A camera rides at the end of a robot arm and looks past the gripper at parcels. Design its support, clamped between the arm's tool face and a quick changer.

Origin: centre of the tool face; z points toward the gripper.
- Tool face: four M6 on a 50 mm circle at 45°, a 6 mm pin at x = 25.
- Changer: 71 mm across, with a 31.5 mm centring boss that must reach the tool face's recess. It can stand up to 4 mm off the tool face.
- Camera: 260 g, 92 mm wide, two M4 threads 30 mm apart across x. They meet the support near x = 105, z = 14. The view leans outward 35° from the z axis, and the camera sits on the side away from the gripper.
- Gripper: reaches to x = 92 from z = 17 upward.

The arm swings quickly, and the view must not wobble. 4,000 a year.

The support is a flat plate with one bend, so it is laser-cut from 5052-H32, which bends without cracking. At 3 mm it fits the 4 mm allowed under the changer.

The clamped end is a 71 mm disc like the changer. It has four 6.6 mm holes, a 6.5 mm hole for the pin and a 32 mm opening for the boss. Pin and boss thus locate the changer directly, and the bracket does not shift the tool sideways.

The plate runs out to x = 92 and narrows to 50 mm. There it bends up by 55° at 3 mm inside radius, which gives the 35° view. The 24 mm leg leans away from the gripper and carries the camera on its outer face.

The camera hangs about 85 mm beyond the clamped disc. At rest that is 0.22 Nm, or 3 MPa in the 50 mm width. The thickness is there for stiffness, and broad curves of 30 mm radius lead from disc to arm.

CAD program (FreeCAD, mm):

```python
"""Camera bracket."""

import FreeCAD as App
import Part
from FreeCAD import Vector
from math import cos, radians, sin, tan

CLEAR = {2.5: 2.9, 3: 3.4, 4: 4.5, 5: 5.5, 6: 6.6, 8: 9, 12: 13.5}

ISO_RECESS_R = 15.75
ISO_BOLT_R = 25
ISO_PIN = 6
BRACKET, BRACKET_R, BRACKET_WIDTH, BRACKET_REACH, BRACKET_LEG, BRACKET_BEND, BRACKET_RADIUS = 3, 35.5, 50, 92, 24, 55, 3
CAMERA_SCREWS = 30
CAMERA_SCREW_AT = 14


def polar(r, angle):
    return (r * cos(radians(angle)), r * sin(radians(angle)))


def circle_of(r, count, start=0):
    return [polar(r, start + 360 * k / count) for k in range(count)]


def corners(profile):
    """A closed (x, y) outline with its corners rounded: (point, None) ends a line, (point, middle) an arc."""
    path = []
    for before, here, after in zip(profile[-1:] + profile[:-1], profile, profile[1:] + profile[:1]):
        p = Vector(here[0], here[1], 0)
        if len(here) == 2:
            path.append((p, None))
            continue
        r = here[2]
        u = (Vector(before[0], before[1], 0) - p).normalize()
        v = (Vector(after[0], after[1], 0) - p).normalize()
        half = u.getAngle(v) / 2
        back = r / tan(half)
        path += [(p + u * back, None), (p + v * back, p + (u + v).normalize() * (r / sin(half) - r))]
    return path


def outline(profile):
    """The face of a profile."""
    path, edges = corners(profile), []
    for (a, _), (b, middle) in zip(path[-1:] + path[:-1], path):
        if middle is None:
            edges.append(Part.LineSegment(a, b).toShape())
        else:
            edges.append(Part.Arc(a, middle, b).toShape())
    return Part.Face(Part.Wire(edges))


def bracket_leg():
    """The frame of the camera bracket's bent leg: on its outer face, at the end of the bend."""
    bend = App.Placement(Vector(BRACKET_REACH, 0, BRACKET + BRACKET_RADIUS), App.Rotation(Vector(0, 1, 0), -BRACKET_BEND))
    return bend * App.Placement(Vector(0, 0, -BRACKET - BRACKET_RADIUS), App.Rotation())


def bracket_outline(end):
    half = BRACKET_WIDTH / 2
    return [(-BRACKET_R, -BRACKET_R, BRACKET_R - 1), (12, -BRACKET_R, 30), (50, -half, 30), (end, -half), (end, half), (50, half, 30), (12, BRACKET_R, 30),
            (-BRACKET_R, BRACKET_R, BRACKET_R - 1)]


def bracket_holes():
    return [*[(x, y, CLEAR[6]) for x, y in circle_of(ISO_BOLT_R, 4, 45)], (ISO_BOLT_R, 0, ISO_PIN + 0.5), (0, 0, 2 * ISO_RECESS_R + 0.5)]


plate = outline(bracket_outline(BRACKET_REACH)).extrude(Vector(0, 0, BRACKET))
end_face = max(plate.Faces, key=lambda f: f.CenterOfMass.x)
bend = end_face.revolve(Vector(BRACKET_REACH, 0, BRACKET + BRACKET_RADIUS), Vector(0, -1, 0), BRACKET_BEND)

leg = Part.makeBox(BRACKET_LEG, BRACKET_WIDTH, BRACKET, Vector(0, -BRACKET_WIDTH / 2, 0))
for y in (-CAMERA_SCREWS / 2, CAMERA_SCREWS / 2):
    leg = leg.cut(Part.makeCylinder(CLEAR[4] / 2, BRACKET + 2, Vector(CAMERA_SCREW_AT, y, -1)))
leg = leg.transformed(bracket_leg().toMatrix())

bracket = plate.multiFuse([bend, leg]).removeSplitter()
for x, y, d in bracket_holes():
    bracket = bracket.cut(Part.makeCylinder(d / 2, BRACKET + 2, Vector(x, y, -1)))

result = bracket
Part.show(result)
```
